We need something to hold a bought panel printer down in its console. The printer drops from above into a 75.4 mm square cut-out in a 3 mm acrylic top, and its 80 mm flange rests on that top. Its body is 74.6 mm wide and its flat underside lies 24 mm below the top's upper face. There are two M3 threads in the underside, 8 mm deep, 40 mm apart across the width and centred.

Take the line through those threads as datum. The underside ends 11 mm in front of it, and the paper well bulges down from 14 mm behind it. Stay within 50 mm to either side of the middle.

Pull the flange down with 15 to 25 N at each side, near the front where paper is torn off, without play and without cracking the acrylic. It must come off from below. 200 a year, dry indoor use.

The pull has to be limited, so the piece is itself the spring: a U of 0.8 mm 301 strip, 14 mm wide, laser-cut and folded. Its web is screwed under the printer, and its legs push up against the acrylic beside the cut-out.

The legs stand 82 mm apart inside, so they bear just outside the opening. The gap from underside to acrylic is 24 - 3 = 21 mm; the legs are 22.5 mm high. Shim washers between web and underside, 1 mm at each screw if the acrylic is 3.0 mm thick, take up the rest but for 0.5 mm, by which the web's ends are bent down. Each end is a cantilever of about 21.4 mm from its screw: 3 x 193,000 x 0.597 x 0.5 / 21.4³ = 18 N, and 3.5 N more or less for each 0.1 mm more or less of bend. Beside the screw hole the stress is 18 x 21.4 / 1.13 = 340 MPa, low for spring-hard strip. The inside bend radius is 3.2 mm, four thicknesses, because hard strip cracks in tight folds.

The shims are there because acrylic sold as 3 mm commonly strays by 0.3 mm. Legs of 21.5 mm without shims would then pull with 7 to 28 N, and sheet only 0.1 mm too thin would already fall short of 15 N. The longer legs leave room for 0.7 to 1.3 mm of shims over that stray. At assembly, with the flange seated, hold the legs against the acrylic, measure the gap between web and underside with a feeler gauge, and fill all but 0.5 mm of it with M3 shim washers at the two screws. Set to within 0.05 mm, that gives 16 to 19 N.

Tighten the screws to 0.3 N m. Between them the web stands clear of the underside, so head and washer alone hold it level against 18 x 21.4 = 385 N mm. That takes 385 / 2.8 = 138 N under each head, and the screw gives about 300 / (0.2 x 3) = 500 N. Then lever each end of the web down until its leg clears the acrylic, and let it up again: friction keeps the legs from sliding outward as the screws draw up, and would otherwise add to the pull.

The part in CadQuery (millimetres):

```python
"""Printer strap. A leaf spring, drawn as folded and not yet loaded: once shimmed and screwed on, its legs press on the console top from below with about 18 N each."""

import cadquery as cq

SHELL_T = 3
PRINTER_BOX = 24
STRAP_W = 14
STRAP_SPAN = 82
STRAP_T = 0.8
STRAP_PITCH = 40
STRAP_PRELOAD = 0.5
STRAP_SHIM = 1  # room for shim washers between web and printer, which take up the stray of the acrylic
CLEAR = {3: 3.4, 4: 4.5}

height = PRINTER_BOX - SHELL_T + STRAP_PRELOAD + STRAP_SHIM
radius = 4 * STRAP_T

inside = (
    cq.Workplane("XY")
    .box(STRAP_SPAN, STRAP_W, height, centered=(True, True, False))
    .edges("|Y and <Z")
    .fillet(radius)
)

result = (
    cq.Workplane("XY", origin=(0, 0, -STRAP_T))
    .box(STRAP_SPAN + 2 * STRAP_T, STRAP_W, height + STRAP_T, centered=(True, True, False))
    .edges("|Y and <Z")
    .fillet(radius + STRAP_T)
    .cut(inside)
    .copyWorkplane(cq.Workplane("XY"))
    .pushPoints([(x * STRAP_PITCH / 2, 0) for x in (-1, 1)])
    .hole(CLEAR[3], STRAP_T)
)
```
